Design the hinged frame that holds sample applicators over a gel and lifts the electrode frame below it.

Datum: gel centre at deck level, lift at mid-stroke, y towards the hinge. Four applicators, 96 x 1.5 mm with 107 mm ears, hang loose by their ears at z = 31, at y = -23.5, -8.5, 6.5 and 21.5. The electrode frame weighs 1.55 N. Its 6 mm posts at (±59, ±28) end at z = 27 under two bars, 8 mm wide and 90 long in y. It needs 1 mm of free play before it lifts.

The lift head has a shelf at z = 18, from y = 64 to 95, and cheeks 140.6 mm apart. Their 6.2 mm bores, at y = 105, z = 26, open upward through 3.6 mm slots. The frame may leave them only when upright. Raised, it must stay up by itself, leaning 10° past upright on the back edge of the shelf, which is 2 mm thick.

Users raise it by hand and wipe it with ethanol; drying reaches 65 °C. Any mould must be soft aluminium with a straight pull. 400 a year.

The frame reaches far out from its shelf and must not sag onto the gel, even at 65 °C. I mould it in polycarbonate, which stays stiff there; ethanol resistance is to be tested.

A 3 mm plate carries the applicators, between two rails 16 mm high. With its own weight the load is about 2.5 N, 59 mm ahead of the shelf and 100 mm ahead of the hinge. There the rails sag by 2.5 x 59² x 100 / (3 x 2300 x 2250) = 0.06 mm when new.

Each applicator drops through a 97 x 2 mm slot with a flared mouth. Guides at its ends rise to z = 31 and carry the ears, so it can float up. Bosses with 6.6 mm holes pass the electrode frame's posts and stop at z = 26, 1 mm below the bars.

The trunnions are 6 mm round with flats 3 mm apart, so they pass the slots only when upright. The rails run 14 mm past the hinge: raised, they meet the shelf's back edge about 12 mm from it, and the weight, then some 15 mm behind the hinge, holds the frame there. A tab in front takes a finger. Rails, guides and slots have 0.6° of draft along the pull.

The model, in CadQuery:

```python
"""Applicator frame."""

from math import radians, sqrt, tan
import cadquery as cq

WALL = 3
DRAFT = 1
SEAM_DRAFT = 0.6
GEL = (101, 83, 0.7)
ROWS = [row - GEL[1] / 2 for row in (18, 33, 48, 63)]  # from the cathode edge
HANGERS = [(x, y) for x in (-59, 59) for y in (-28, 28)]
UPPER_Z = 18
RAIL_H = 16
EAR_Z = 31
HANGER_Z = 27
CARRIER_HALF = 68
PIVOT = (105, UPPER_Z + RAIL_H / 2)
TRUNNION_D = 6
TRUNNION_FLATS = 3
HEAD_T = 2


def lean(height, angle=DRAFT):
    return abs(height) * tan(radians(angle))


def pad(at, size, z0, z1, taper):
    """A block that narrows by taper on its way from z0 to z1."""
    less = lean(z1 - z0, taper)
    return (
        cq.Workplane("XY", origin=(at[0], at[1], z0))
        .rect(size[0], size[1])
        .workplane(offset=z1 - z0)
        .rect(size[0] - 2 * less, size[1] - 2 * less)
        .loft(ruled=True)
    )


def post(at, d, z0, z1, taper):
    """A round post that narrows by taper on its way from z0 to z1."""
    return cq.Workplane(
        obj=cq.Solid.makeCone(
            d / 2,
            d / 2 - lean(z1 - z0, taper),
            abs(z1 - z0),
            cq.Vector(at[0], at[1], z0),
            cq.Vector(0, 0, 1 if z1 > z0 else -1),
        )
    )


hub = CARRIER_HALF + HEAD_T
rail_end = PIVOT[0] + 14

frame = cq.Workplane("XY", origin=(0, 7, UPPER_Z)).box(
    2 * (CARRIER_HALF - 1), 110, WALL, centered=(True, True, False)
)
tab = (  # finger tab
    cq.Workplane("XY", origin=(0, -52, UPPER_Z))
    .box(40, 28, WALL, centered=(True, True, False))
    .edges("|Z")
    .fillet(8)
)
frame = frame.union(tab)

flat = sqrt(TRUNNION_D**2 - TRUNNION_FLATS**2) / 2
for s in (-1, 1):
    rail = pad(
        (s * (CARRIER_HALF - 1.75), (rail_end - 48) / 2),
        (3.5, rail_end + 48),
        UPPER_Z,
        UPPER_Z + RAIL_H,
        SEAM_DRAFT,
    )
    head = pad(
        (s * (hub + CARRIER_HALF - 1) / 2, PIVOT[0] + 4),
        (HEAD_T + 1, 20),
        UPPER_Z,
        UPPER_Z + RAIL_H,
        SEAM_DRAFT,
    )
    trunnion = (  # trunnion: its flats pass the lift head's slot when the carrier stands upright
        cq.Workplane("YZ", origin=(s * CARRIER_HALF, PIVOT[0], PIVOT[1]))
        .moveTo(-flat, -TRUNNION_FLATS / 2)
        .lineTo(flat, -TRUNNION_FLATS / 2)
        .threePointArc((TRUNNION_D / 2, 0), (flat, TRUNNION_FLATS / 2))
        .lineTo(-flat, TRUNNION_FLATS / 2)
        .threePointArc((-TRUNNION_D / 2, 0), (-flat, -TRUNNION_FLATS / 2))
        .close()
        .extrude(s * (2 * HEAD_T + 1))
    )
    frame = frame.union(rail).union(head).union(trunnion)
    for y in ROWS:  # guides for the applicators' ends
        frame = frame.union(pad((s * 49, y), (7, 8), EAR_Z, UPPER_Z + WALL, -SEAM_DRAFT))

for at in HANGERS:
    frame = frame.union(post(at, 9.6, UPPER_Z + WALL, HANGER_Z - 1, DRAFT))
    frame = frame.cut(post(at, 6.6, HANGER_Z, UPPER_Z, SEAM_DRAFT))

for y in ROWS:  # slots with flared mouths
    frame = frame.cut(pad((0, y), (97, 2), UPPER_Z, EAR_Z, -SEAM_DRAFT))
    frame = frame.cut(pad((0, y), (97, 2), EAR_Z - 4, EAR_Z, -30))

result = frame
```
